When the robot's elbow runs past −120 degrees, something soft in the link arm must catch it within about a degree. It has to meet the elbow's fixed round nose and not the forearm that turns just ahead of it.

The arm has a cast pocket for it, 28 × 62 mm with 3 mm corners, the long side parallel to the elbow axis. At −120 degrees the nose, 103 mm in diameter, lies across the pocket's length with its own axis 60.5 mm above the floor. The pocket's centre is then 79 mm along the nose from the elbow axis, and the nose ends at 107 mm.

Right over the centre the nose carries a boss about 14 mm across with a screw head on it, 4.3 mm proud in all. The head must not be hit. The drive can press with 160 N m. The part is wiped with the arm and renewed after a hard crash. 500 a year.

160 N m at 79 mm is a push of 2.0 kN. A pad of 26 × 60 mm, less its centre hole, has about 1,280 mm², so the rubber sees some 1.6 MPa once it is fully in touch. It is pressed in NBR in a two-plate mould, with 3° of draft on its sides, and bonded into the pocket with 1 mm of room all round.

Its top is a saddle of radius 54 for the nose's 51.5. The pad is 8 mm thick in the middle, so 1 mm of gap is left at −120 degrees, which closes 0.7 degrees later. Contact starts in the middle and spreads to the flanks as the rubber gives.

A hole through the centre, 18 to 19 mm across, swallows the boss and its screw head. At 26 mm wide the pad ends 92 mm from the elbow axis, 15 mm short of the nose's end, so the turning forearm never touches it.

The model, in OpenSCAD:

```openscad
// A3 stop buffer.

$fn = 96;

eps = 0.01;
buffer_draft = 3;

// hollow pads that take the nose, short of the turning forearm
a3_buffer = [26, 60, 20];
a3_buffer_thick = 8;
a3_buffer_r = 54;
a3_buffer_eye = 19;

module buffer_block(size, corner = 2, draft = buffer_draft) {
    hull()
        for (x = [-1, 1], y = [-1, 1])
            translate([x * (size[0] / 2 - corner), y * (size[1] / 2 - corner), 0])
                cylinder(h = size[2], r1 = corner, r2 = corner - size[2] * tan(draft));
}

// A round hole up from the base, d wide at the given height and narrower below.
module eye_hole(d, high, draft = buffer_draft) {
    translate([0, 0, -eps])
        cylinder(h = high + eps, r1 = d / 2 - (high + eps) * tan(draft), r2 = d / 2);
}

difference() {
    buffer_block(a3_buffer);

    translate([0, 0, a3_buffer_thick + a3_buffer_r])
        rotate([0, 90, 0])
            cylinder(h = 40, r = a3_buffer_r, center = true, $fn = 360);

    // room for the boss on the nose
    eye_hole(a3_buffer_eye, a3_buffer_thick + 2);
}
```
